- Joins a robot's upper arm to its shoulder shaft and meets the end stops.
- Datum: the shaft's axis, with the arm pointing up. Widths are measured along the shaft from the arm's centre line, plus to the robot's left.
- Shaft: 25 mm, with an 8 x 7 key, 50 long with round ends, standing 3 mm proud on the arm's side. A retaining ring at -16 and a spacer at +47 bound the foot.
- Arm stem: steel, 22 mm, pressed in radially. Its end lies 20 mm from the axis, and it widens to 26 mm at 42 mm.
- Stop buffers, 56 wide and centred at +15.5: one meets a plane 22 mm behind the axis, 24 to 42 above it. The other meets the plane through the axis, facing rearward, 32 to 50 below it.
- Torque 150 N m, peak 200 N m, also against the stops.
- Outdoor use; five a year.

The key decides the material. At 200 N m it pushes with 16 kN on 42 mm of straight flank, 3 mm high, which is about 127 MPa. In 7075-T6 that leaves a factor of about four, so an aluminium block will do. It is milled, with both seats bored and the keyway broached.

The foot fills the 63 mm between ring and spacer, so the key bears over its whole length. Above the shaft it is a plain block 44 mm wide and 42 high, whose flat back is the first stop face. The stem's socket is 23 mm deep and leaves about 3 mm over the keyway. A 5 mm cross hole at 31 mm, halfway along the stem's seat, takes a pin that keeps the stem from creeping out.

Below, a tail reaches 50 mm down with its rear face on the shaft's centre plane. At peak torque the buffer pushes it with 200 / 0.041 = 4.9 kN. The tail therefore thickens from 10 mm at its end to about 18 at the root, where a 9 mm fillet joins it to the round.

The part in FreeCAD (millimetres):

```python
"""Arm foot. z runs along the shaft to the robot's left, from the arm's centre line; y points up the arm and x rearward."""

import math

import FreeCAD as App
import Part
from FreeCAD import Vector

SHAFT_D = 25
FOOT_X, FOOT_R, FOOT_TOP = (-16, 47), 22, 42
FOOT_TAIL = 50
KEY_W = 8
STEM_PIN = 31
FILLET_R = 9


def hole(at, way, d, depth):
    """A hole that enters at the point, against the way its face looks."""
    return Part.makeCylinder(d / 2, depth, at, -way)


def seat(at, way, d, depth):
    """A bore that fits, with a lead-in of 0.5."""
    return [hole(at, way, d, depth), Part.makeCone(d / 2 + 0.5, d / 2, 0.5, at, -way)]


def point(x, y):
    return Vector(x, y, FOOT_X[0])


def polar(centre, r, angle):
    return centre + Vector(r * math.cos(angle), r * math.sin(angle), 0)


# The fillet touches the round of the foot and the flat of the tail at x = 0
centre = point(0, 0)
fillet_centre = point(FILLET_R, -math.sqrt((FOOT_R + FILLET_R) ** 2 - FILLET_R ** 2))
angle = math.atan2(fillet_centre.y, fillet_centre.x)
round_start = point(FOOT_R, 0)
round_end = polar(centre, FOOT_R, angle)
tail_start = point(0, fillet_centre.y)

outline = Part.makePolygon([
    tail_start,
    point(0, -FOOT_TAIL),
    point(-10, -FOOT_TAIL),
    point(-FOOT_R, -10),
    point(-FOOT_R, FOOT_TOP),
    point(FOOT_R, FOOT_TOP),
    round_start,
]).Edges
outline.append(Part.Arc(round_start, polar(centre, FOOT_R, angle / 2), round_end).toShape())
outline.append(Part.Arc(round_end, polar(fillet_centre, FILLET_R, angle / 2 + math.pi), tail_start).toShape())

length = FOOT_X[1] - FOOT_X[0]
foot = Part.Face(Part.Wire(outline)).extrude(Vector(0, 0, length))

cuts = [Part.makeBox(KEY_W, SHAFT_D / 2 + 3.3, length, point(-KEY_W / 2, 0))]
cuts += seat(Vector(0, 0, FOOT_X[1]), Vector(0, 0, 1), SHAFT_D, length)
cuts += seat(Vector(0, FOOT_TOP, 0), Vector(0, 1, 0), 22, 23)
cuts.append(hole(Vector(FOOT_R, STEM_PIN, 0), Vector(1, 0, 0), 5, 2 * FOOT_R))
for tool in cuts:
    foot = foot.cut(tool)

result = foot.removeSplitter()
Part.show(result)
```
